At the left tip of a model autogyro's foam wing, a thin rotor mast needs a foot that holds its fore-and-aft lean. The datum is where the mast's axis crosses the axis of a spanwise spar, which lies in the plane of the wing's flat underside. A 3 mm round metal elbow joins the two: its upright leans 9° aft of square to the underside, and its bend, of 6 mm centreline radius, turns inboard at the datum. The wing's foam ends 1.5 mm inboard of the mast's axis and may be recessed; it is at least 15.5 mm thick from 35 mm ahead of the datum to 18 mm behind it. A knock of 1 N aft strikes the mast 144 mm up. Keep the shear in the foam under 0.05 MPa. It flies outdoors, and ten are needed a year.

The knock makes a moment of 1 N × 144 mm = 144 N mm, which soft foam can only take over a wide area. I use a plate of 3 mm plywood, 44 × 15 mm, reaching 28 mm ahead of the datum and 16 mm behind. Glued by its back, it shears the foam with 144 × 23 / 119,000 = 0.03 MPa at the corners.

A half-round groove in the outer face, 3.1 mm wide and 1.5 mm deep, takes half the elbow's upright. It is cut at 9°, so the rib itself sets the mast's lean and nobody has to measure it while the glue dries. The groove leaves 1.5 mm of wood behind it. At the foot, a notch right through the plate lets the bend pass inboard; it ends about 7.5 mm up.

Groove, notch and outline are all routed from the outer face. The straight lower edge lines up with the wing's underside.

CAD program (build123d, mm):

```python
"""Left tip rib, drawn lying on its back: the origin is the datum, x runs aft, y up from the wing's underside, z outboard."""

from build123d import *

GLUE = 0.1  # play of a glued seat
LEFT, RIGHT = -1, 1
ELBOW_D = 3
ELBOW_R = 6
RIB_AHEAD, RIB_BEHIND, RIB_H, RIB_T = 28, 16, 15, 3  # plywood in the wing tip, from the spar; its groove sets the mast's rake
MAST_RAKE = 9


def groove(length, d, depth):
    """A round-bottomed glue groove for a rod, along x under z = 0."""
    with BuildPart() as cutter:
        with BuildSketch(Plane.XY.offset(-depth)):
            SlotCenterToCenter(length, d + GLUE)
        extrude(amount=depth + d)
        fillet(cutter.edges().group_by(Axis.Z)[0], d / 2)
    return cutter.part


side = LEFT

rake = Rot(0, 0, 90 - MAST_RAKE)
with BuildPart() as rib:
    with Locations((-RIB_AHEAD, 0, -RIB_T)):
        Box(RIB_AHEAD + RIB_BEHIND, RIB_H, RIB_T, align=Align.MIN)
    add(rake * groove(3 * RIB_H, ELBOW_D, ELBOW_D / 2), mode=Mode.SUBTRACT)
    with BuildSketch(Plane(rake)):
        SlotCenterToCenter(2 * ELBOW_R, ELBOW_D + GLUE)
    extrude(amount=-RIB_T, mode=Mode.SUBTRACT)
    if side == RIGHT:
        mirror(about=Plane.YZ, mode=Mode.REPLACE)

result = rib.part
```
